This plate holds the fixed end of a ball screw and passes its thrust to the stage's base. Datum: the screw's axis and the face against the base.

- Base: two M5 threads at ±10 mm, 27 mm below the axis. Its end face spans 17 to 37 mm below; the bed is at 37 mm.
- Bearing: 17 mm outside, 9 mm wide, fitted from the base side. It ends 2.2 mm proud of the datum face.
- A retainer clamps it with 2.7 kN, on four M3 x 8 screws at ±11 and ±7 mm, reaching 4.6 mm in.
- Two 3.97 mm pins stand 2.8 mm out of the base at ±18.5 mm, 26 mm below; the plate must still shift 0.25 mm to suit the screw.
- The screw's end fastener, 7.6 mm wide, is tightened from the front.

Thrust: 470 N either way, 1,700 N in a jam. Room: 60 mm wide, 20 mm above the axis. 1,500 a year.

The hard case is a jam that pushes the plate off the base. It puts 1,700 N x 27 mm = 46 N m on the row of screw holes. With 8 mm of 6061-T6, 45 mm wide, that row sees about 175 MPa against a yield of 275.

The plate is milled from flat bar. The bearing seat, its lip and the mounting face are cut in one set-up, so the bearing stands square to the base. The seat is 6.8 mm deep, which leaves a 1.2 mm lip. Jam and clamp together shear it with 4,400 / (π x 17 x 1.2) = 69 MPa. The 14.5 mm window in the lip lets the end fastener through.

The M5 screws have 5.5 mm holes and the pins 4.5 mm holes, 3.5 mm deep, so the plate can shift before it is tightened. Counterbores 5.3 mm deep sink the heads in the front face, where a key reaches them. The foot stays 0.5 mm off the bed, so that only the base rests on it.

The model, in CadQuery:

```python
"""Front plate. z = 0 lies against the base."""

import cadquery as cq

AXIS_Z = 37  # height of the screw
LEAD_IN = 0.5  # chamfer on bores and shaft ends
EDGE = 0.3  # break on small edges
PITCH = {3: 0.5, 4: 0.7, 5: 0.8, 6: 1}  # metric coarse threads
BASE_H = 20
BASE_CELL = 20  # between its slots, and between its core holes
ROD_X = 18.5
ROD_Z = 11
ROD_HOLE, ROD_HOLE_L = 4.5, 3.5  # in the front plate, whose screws stay in reach: the play lets the screw line it up
PLATE_T, PLATE_R = 8, 3
FRONT_W, FRONT_TOP = 45, 50
FOOT_GAP = 0.5  # the base lies on the bed and the plates stay clear of it
FRONT_H = FRONT_TOP - FOOT_GAP
PLATE_HOLE, PLATE_CBORE, PLATE_CBORE_L = 5.5, 10, 5.3
BEARING_D = 17
LIP_D, LIP_T = 14.5, 1.2  # the bearing lies this far behind the plate's face
BEARING_SEAT_L = PLATE_T - LIP_T
RETAINER_W = 30
RETAINER_H = 22
RETAINER_R = 4
RETAINER_SCREW = 3
RETAINER_THREAD_L = 5.5
PLATE_HOLES = [(side * BASE_CELL / 2, BASE_H / 2 - AXIS_Z) for side in (-1, 1)]
ROD_HOLES = [(side * ROD_X, ROD_Z - AXIS_Z) for side in (-1, 1)]
RETAINER_HOLES = [(i * (RETAINER_W / 2 - RETAINER_R), j * (RETAINER_H / 2 - RETAINER_R)) for i, j in ((-1, -1), (1, -1), (1, 1), (-1, 1))]


def lead_in(body, face, d, size=LEAD_IN):
    """Chamfers the mouths of the holes of diameter d in a face."""
    mouths = body.faces(face).edges("%CIRCLE").filter(lambda e: abs(e.radius() - d / 2) < 1e-3)
    return mouths.chamfer(size)


def front_plate_outline():
    return cq.Workplane("XY").center(0, FRONT_TOP - FRONT_H / 2 - AXIS_Z).rect(FRONT_W, FRONT_H)


back = cq.Workplane("XY")
front = cq.Workplane("XY", origin=(0, 0, PLATE_T))

plate = front_plate_outline().extrude(PLATE_T).edges("|Z").fillet(PLATE_R)
plate = plate.faces("|Z").edges().chamfer(EDGE)
plate = plate.copyWorkplane(front).pushPoints(PLATE_HOLES).cboreHole(PLATE_HOLE, PLATE_CBORE, PLATE_CBORE_L)

plate = plate.copyWorkplane(back).circle(BEARING_D / 2).cutBlind(BEARING_SEAT_L)
plate = plate.copyWorkplane(back).circle(LIP_D / 2).cutBlind(PLATE_T)
plate = lead_in(plate, "<Z", BEARING_D)
plate = lead_in(plate, ">Z", LIP_D, EDGE)

plate = plate.copyWorkplane(back).pushPoints(RETAINER_HOLES).circle(RETAINER_SCREW / 2).cutBlind(RETAINER_THREAD_L)
plate = (
    plate.copyWorkplane(back)
    .pushPoints(RETAINER_HOLES)
    .circle((RETAINER_SCREW - PITCH[RETAINER_SCREW]) / 2)
    .cutBlind(RETAINER_THREAD_L + 2 * PITCH[RETAINER_SCREW])
)
plate = lead_in(plate, "<Z", RETAINER_SCREW, EDGE)

plate = plate.copyWorkplane(back).pushPoints(ROD_HOLES).circle(ROD_HOLE / 2).cutBlind(ROD_HOLE_L)
plate = lead_in(plate, "<Z", ROD_HOLE, EDGE)

result = plate
```
